Nine small wheels guide the drive ropes round corners in every desktop mill we build, which makes 18,000 wheels a year. Each turns on a 623 ball bearing, 3 mm bore, 10 mm outside and 4 mm wide. The rope is 0.9 mm stainless steel; its centre must run at 7.95 mm radius, in the bearing's middle plane. It may arrive up to 5 degrees off square and wraps as much as half a turn, with up to 85 N in it. The wheel must stay on its bearing without extra parts and run true, since any wobble reaches the tool. The rooms are dry but dusty.

A half turn of rope at 85 N loads the wheel with 170 N, always in line with the bearing if the groove is in the bearing's middle plane. I therefore put the groove 2 mm from the open face of a seat 4 mm deep. The wheel is 5 mm wide, and the last millimetre narrows to 8.5 mm as a stop for the outer ring. A tight N7 bore holds the ring without a clip.

The groove's floor is at 7.5 mm radius, which puts the rope's centre at 7.95 mm. Its bottom is round, 1 mm across, and supports the 0.9 mm rope without pinching it. The sides flare by 15 degrees each, so a rope 5 degrees off square doesn't scrape the rim. At 19 mm outside, the groove is 2 mm deep.

Aluminium 6061-T6 is light to turn and takes a hard anodised skin against rope wear. Groove and seat are turned in one holding, which keeps them concentric. A moulded wheel would be cheaper, but steel rope would cut into it.

The model, in build123d:

```python
"""Idler. Its groove has a round bottom for the rope, and flared sides."""

import math
from build123d import *

ROPE_D, ROPE_R = 0.9, 7.95  # 50 mm of rope a turn; 7 x 49 rope asks for wheels of 15 diameters
FLANGE_D, IDLER_GROOVE, IDLER_FLARE = 19, 1, 15
IDLER_W = 5
IDLER_BORE = 10
IDLER_SEAT = 4
Z = Vector(0, 0, 1)
ON_BASE = (Align.CENTER, Align.CENTER, Align.MIN)


def point(place, x=0, y=0, z=0):
    return (place * Pos(x, y, z)).position


def way(place, direction):
    return point(place, *direction) - place.position


def outline(points, radius=0):
    with BuildSketch() as sketch:
        Polygon(*points, align=None)
        if radius:
            fillet(sketch.vertices(), radius)
    return sketch.sketch


def turned(profile, mode=Mode.ADD, place=Location()):
    """Revolves a list of (radius, z) about the z of a place."""
    revolve(place * (Plane.XZ * outline(profile).face()), Axis(place.position, way(place, Z)), mode=mode)


GROOVE_R = ROPE_R - ROPE_D / 2
IDLER_HOLE = [(IDLER_BORE / 2 + 0.3, 0), (IDLER_BORE / 2 - 0.005, 0.3), (IDLER_BORE / 2 - 0.005, IDLER_SEAT), (4.25, IDLER_SEAT), (4.25, IDLER_W)]  # N7

mid, flare = IDLER_SEAT / 2, math.radians(IDLER_FLARE)
apex = GROOVE_R + IDLER_GROOVE / 2 * (1 - 1 / math.sin(flare))
with BuildPart() as idler:
    Cylinder(FLANGE_D / 2, IDLER_W, align=ON_BASE)
    with BuildSketch(Plane.XZ) as groove:
        Polygon((apex, mid), *[(apex + 5, mid + k * 5 * math.tan(flare)) for k in (-1, 1)], align=None)
        fillet(groove.vertices().sort_by(Axis.X)[0], IDLER_GROOVE / 2)
    revolve(axis=Axis.Z, mode=Mode.SUBTRACT)
    turned([(0, 0), *IDLER_HOLE, (0, IDLER_W)], Mode.SUBTRACT)

result = idler.part
```
